A petrol engine on a mower's deck drives three belts from one shaft that points down, and this is its pulley. Heights are below the engine's mounting face. The shaft is 25.4 mm in diameter with a 6.35 mm square key, has a shoulder at 18 mm and ends at 80 mm; a 7/16 inch bolt in its end, with a 45 mm washer, holds the pulley on. Three V belts, 13 mm wide and 8 mm thick, run at 28, 43 and 58 mm. The top one drives an alternator with a 76 mm pulley, which should turn about 1.5 times as fast as the engine; the other two drive cutter pulleys of 114 mm at engine speed. Below the belts a cover at 74 mm has a 61 mm hole for the pulley to pass. It runs at 3,600 r/min with up to 36 N m, among dust and wet cuttings.

Equal speed at the cutters sets the diameter at 114 mm, and the same diameter gives the alternator 114 / 76 = 1.5. So all three grooves share one rim, turned from free-cutting steel bar in one piece and zinc-plated.

The grooves are 12 mm deep with a 34 degree angle. The 8 mm belt then has 4 mm of air under it and wedges on its flanks instead of riding on the bottom. At 15 mm spacing, 2 mm of steel remains between grooves. A belt's V narrows as it bends, and a 13 mm belt needs 34 degrees on pulleys of up to about 118 mm pitch diameter; this one is 114 mm even at its rim. At 38 degrees, which suits larger pulleys, the belt would bear mostly on the lower edges of its flanks, grip less and wear sooner. The alternator's and cutters' pulleys are no larger, so their designers are asked for 34 degree grooves too.

Below the rim the pulley narrows to a 55 mm hub that passes the cover with 3 mm all round. The hub ends at 82 mm, 2 mm past the shaft, so the washer presses on the pulley and draws it up against the shoulder; a shorter hub would let the bolt tighten on the shaft alone.

The bore is 25.43 mm, a close sliding fit, with a broached keyway. At 36 N m the key carries 36 / 0.0127 = 2.8 kN.

The model, in CadQuery:

```python
"""Engine pulley."""

from math import radians, tan
import cadquery as cq

CRANK_D = 25.4
CRANK_KEY = 6.35
CRANK_SHOULDER = -18
BELT_W = 13
GROOVE_ANGLE = 34  # for a 13 mm belt on up to 118 mm pitch diameter
GROOVE_DEEP = 12
ALTERNATOR_BELT_Z, CUTTER_BELT_Z = -28, {1: -43, -1: -58}
PULLEY_D = 114
PULLEY_RIM = 20
PULLEY_HUB_D = 55
PULLEY_END = -82

GROOVE_LEAN = tan(radians(GROOVE_ANGLE / 2))
ENGINE_GROOVES = [ALTERNATOR_BELT_Z, *CUTTER_BELT_Z.values()]


def vee_rim(d, grooves):
    """Half section of a pulley's rim from top to bottom, with a V groove at each height."""
    r, root = d / 2, BELT_W / 2 - GROOVE_DEEP * GROOVE_LEAN
    top, bottom = grooves[0] + PULLEY_RIM / 2, grooves[-1] - PULLEY_RIM / 2
    vees = [point for z in grooves for point in ((r, z + BELT_W / 2), (r - GROOVE_DEEP, z + root), (r - GROOVE_DEEP, z - root), (r, z - BELT_W / 2))]
    return [(r - 0.5, top), (r, top - 0.5), *vees, (r, bottom + 0.5), (r - 0.5, bottom)]


def pulley_profile(d, grooves, bore, hub, end):
    """Half section of a keyed pulley that is drawn up against its shaft's shoulder."""
    rim = vee_rim(d, grooves)
    return [(bore / 2, CRANK_SHOULDER - 0.5), (bore / 2 + 0.5, CRANK_SHOULDER), *rim, (hub / 2, rim[-1][1]), (hub / 2, end + 0.5), (hub / 2 - 0.5, end), (bore / 2, end)]


CRANK_BORE, CRANK_KEYWAY = CRANK_D + 0.03, CRANK_D / 2 + 3
ENGINE_PULLEY = pulley_profile(PULLEY_D, ENGINE_GROOVES, CRANK_BORE, PULLEY_HUB_D, PULLEY_END)

keyway = cq.Workplane("XY").center(CRANK_KEYWAY / 2, 0).rect(CRANK_KEYWAY, CRANK_KEY).extrude(PULLEY_END)

pulley = (
    cq.Workplane("XZ")
    .polyline(ENGINE_PULLEY)
    .close()
    .revolve(360, (0, 0, 0), (0, 1, 0))
    .cut(keyway)
)

result = pulley
```
